Between a chiller's plastic water tank and the steel shelf it stands on, we need a layer that keeps the shelf from sweating. The tank is 380 x 136 mm with 12 mm corners and weighs about 5 kg full, with water down to 4 °C; the room is at 25 °C and 50% humidity. From the centre of the tank's floor, three hose spigots point down at (-163, -35), (-114, 40) and (162, 40). Each has a flange 28 mm across and 4 mm thick against the tank, and passes through a 30 mm hole in the shelf. Foam 6 mm thick round the tank's sides stands on this layer too. Two clamps hold the tank down through the foam on its top: each squeezes 18 x 70 mm of it by a third. One per machine, 300 machines a year.

What matters here is the cold coming through, since the load is small. The clamps add some 130 N to the tank's 50 N, taking 50 kPa for closed-cell foam squeezed by a third. On the 0.036 m² where the tank's floor lies flat, that is 5 kPa, which squeezes the mat, of the same closed-cell foam, by only 0.2 mm.

Six millimetres are enough. With a conductivity of 0.036 W/mK and 8 W/m²K to the air, the far side stays at 25 - 21 × 0.125 / 0.292 = 16 °C, over the dew point of 14 °C.

The mat measures 392 x 148 mm with 18 mm corners, the tank plus its side foam, so no cold edge is left open at the bottom. Three 30 mm holes clear the flanges by 1 mm all round. It is die cut from self-adhesive sheet, and stays put while the tank is lowered.

CAD program (build123d, mm):

```python
"""Tank mat. Its underside, at z = 0, sticks to the shelf; the centre of the tank's floor lies at z = 6."""

from build123d import *

CUT = Mode.SUBTRACT
TANK_SIZE = (380, 136, 96)
TANK_CORNER = 12
TANK_FOAM = 6
SPIGOTS = [(-163, -35), (-114, 40), (162, 40)]  # pump feed, bypass, return
SPIGOT_CLEAR = 30


def span(size, at=(0, 0)):
    return at[0] - size[0] / 2, at[0] + size[0] / 2, at[1] - size[1] / 2, at[1] + size[1] / 2


def block(x0, x1, y0, y1, z0, z1, corner=0, mode=Mode.ADD):
    """A rectangle, with round corners if given, extruded along z."""
    with BuildSketch(Plane.XY.offset(z0)) as outline:
        with Locations(((x0 + x1) / 2, (y0 + y1) / 2)):
            if corner:
                RectangleRounded(abs(x1 - x0), abs(y1 - y0), corner)
            else:
                Rectangle(abs(x1 - x0), abs(y1 - y0))
    extrude(outline.sketch, z1 - z0, mode=mode)


def holes(d, points, start, end):
    add([Solid.make_cylinder(d / 2, end - start, Plane((*at, start))) for at in points], mode=CUT)


with BuildPart() as part:
    block(*span([size + 2 * TANK_FOAM for size in TANK_SIZE[:2]]), 0, TANK_FOAM, corner=TANK_CORNER + TANK_FOAM)
    holes(SPIGOT_CLEAR, SPIGOTS, 0, TANK_FOAM)

result = part.part
```
